Wanted: the tail rotor of a hand-turned toy helicopter, at least 35 mm across, that looks like a real propeller as it spins. One per kit, 500,000 a year.

It grips a cross-shaped axle, 4.8 mm over the tips with 1.8 mm arms. From the model's centre plane, a gear on the same axle has its back at 8.0 mm, and the axle ends at 15.9 mm. Nothing lies beyond. The main rotor's edge sweeps past about 29 mm from this axle's centre, the fixed body reaches out to 3.9 mm, and a turning gear 8 mm ahead of the axle to 6.5 mm.

A child may hold one blade by its tip while turning the main rotor; the axle then delivers 124 N·mm. It has to come off by hand.

Three blades pitched at 18° give the propeller look. They reach 20.5 mm, for 41 mm across, and pass more than 8 mm from the main rotor.

The hub is 7.8 mm long and fills the axle from 8.1 mm to its end. It is 6.8 mm across, which leaves about 0.95 mm of wall over the clear arms. Two lands in the cross hole are 0.04 mm tight on opposite arm tips. The hole's mouths open slightly for draft.

A held tip sees 124 / 20.5 = 6 N. The blades therefore thin from 2.4 mm at the centre line to 1 mm at the tip. At the hub, bending in both directions adds up to about 25 MPa, which ABS takes briefly.

It is injection moulded and pulled along its axis. The blades don't overlap in that direction, and the parting steps to follow each one. The gate is on the outer face, as a stub on the other would touch the gear.

CAD program (CadQuery, mm):

```python
"""Tail rotor. Its top face, which carries the gate, looks away from the gear.

z = 0 is the hub's middle, 12 mm out from the model's centre plane.
"""

import math

import cadquery as cq

U = 8
PLAY = 0.2
THICK = U - PLAY
THIN = THICK / 2
BORE = 4.9
AXLE = 4.8
ARM = 1.8
ARM_FILLET = 0.4
DRAFT = 1
GRIP = 0.04  # of the axle in the cross hole, on diameter
LAND, SNUG = 0.6, 0.02  # a cross hole bears on the tips of two arms, and is snug on their flanks
RELIEF, RELIEF_FILLET = 2, 0.4  # its other slot clears the axle, so that the wall can spring oval
MOUTH, MOUTH_DRAFT = 1, 3  # a hole is straight where it grips, and opens out at each end
TAIL_RADIUS = 20.5
TAIL_BLADE = [(2, -1.8), (7, -2.8), (TAIL_RADIUS, -2.6), (TAIL_RADIUS, 2.4), (8, 3.2), (2, 1.8)]
TAIL_CORNER, TAIL_HUB = 1.2, 6.8
TAIL_ROOT_THICK, TAIL_TIP_THICK, TAIL_PITCH = 2.4, 1, 18


def cross_bore(height):
    """A straight cross hole along z. Two lands grip the arms along y; those along x are clear."""
    r = BORE / 2
    arm, relief = (ARM + SNUG) / 2, RELIEF / 2
    arm_end = math.sqrt(r**2 - arm**2)
    relief_end = math.sqrt(r**2 - relief**2)
    lands = (
        cq.Workplane()
        .rect(LAND, U)
        .extrude(height)
        .cut(cq.Workplane().circle((AXLE - GRIP) / 2).extrude(height))
    )
    return (
        cq.Workplane()
        .moveTo(relief_end, -relief)
        .threePointArc((r, 0), (relief_end, relief))
        .lineTo(arm, relief)
        .lineTo(arm, arm_end)
        .threePointArc((0, r), (-arm, arm_end))
        .lineTo(-arm, relief)
        .lineTo(-relief_end, relief)
        .threePointArc((-r, 0), (-relief_end, -relief))
        .lineTo(-arm, -relief)
        .lineTo(-arm, -arm_end)
        .threePointArc((0, -r), (arm, -arm_end))
        .lineTo(arm, -relief)
        .close()
        .extrude(height)
        .edges("|Z")
        .filter(lambda e: abs(e.Center().x) > ARM)
        .fillet(RELIEF_FILLET)
        .edges("|Z")
        .filter(lambda e: math.hypot(e.Center().x, e.Center().y) < ARM)
        .fillet(ARM_FILLET)
        .cut(lands)
    )


def upright_cross_hole():
    """The room of a cross hole along z, which grips along y. Its mouths are drafted."""
    room = cross_bore(THIN - MOUTH)
    section = room.faces(">Z").wires().val()
    spread = MOUTH * math.tan(math.radians(MOUTH_DRAFT))
    opening = section.offset2D(spread, "intersection")[0].translate(cq.Vector(0, 0, MOUTH))
    mouth = cq.Solid.makeLoft([section, opening], True)
    return room.union(cq.Workplane(obj=mouth)).mirror("XY", union=True)


def tail_blade():
    """The pitched middle face of one tail blade."""
    outline = cq.Wire.makePolygon([cq.Vector(x, y, 0) for x, y in TAIL_BLADE], close=True)
    plan = cq.Face.makeFromWires(outline)
    plan = plan.fillet2D(TAIL_CORNER, [v for v in plan.Vertices() if v.X > TAIL_HUB / 2])
    return plan.rotate(cq.Vector(0, 0, 0), cq.Vector(1, 0, 0), TAIL_PITCH)


middle = tail_blade()
plan_prism = cq.Solid.extrudeLinear(middle, cq.Vector(0, 0, U)).fuse(
    cq.Solid.extrudeLinear(middle, cq.Vector(0, 0, -U))
)
blade = (
    cq.Workplane("XZ")
    .transformed(rotate=(TAIL_PITCH, 0, 0))
    .polyline(
        [
            (0, -TAIL_ROOT_THICK / 2),
            (TAIL_RADIUS, -TAIL_TIP_THICK / 2),
            (TAIL_RADIUS, TAIL_TIP_THICK / 2),
            (0, TAIL_ROOT_THICK / 2),
        ]
    )
    .close()
    .extrude(U, both=True)
    .intersect(cq.Workplane(obj=plan_prism))
)

rotor = cq.Workplane().circle(TAIL_HUB / 2).extrude(THIN, taper=DRAFT).mirror("XY", union=True)
for angle in (0, 120, 240):
    rotor = rotor.union(blade.rotate((0, 0, 0), (0, 0, 1), angle))
rotor = rotor.cut(upright_cross_hole())

result = rotor
```
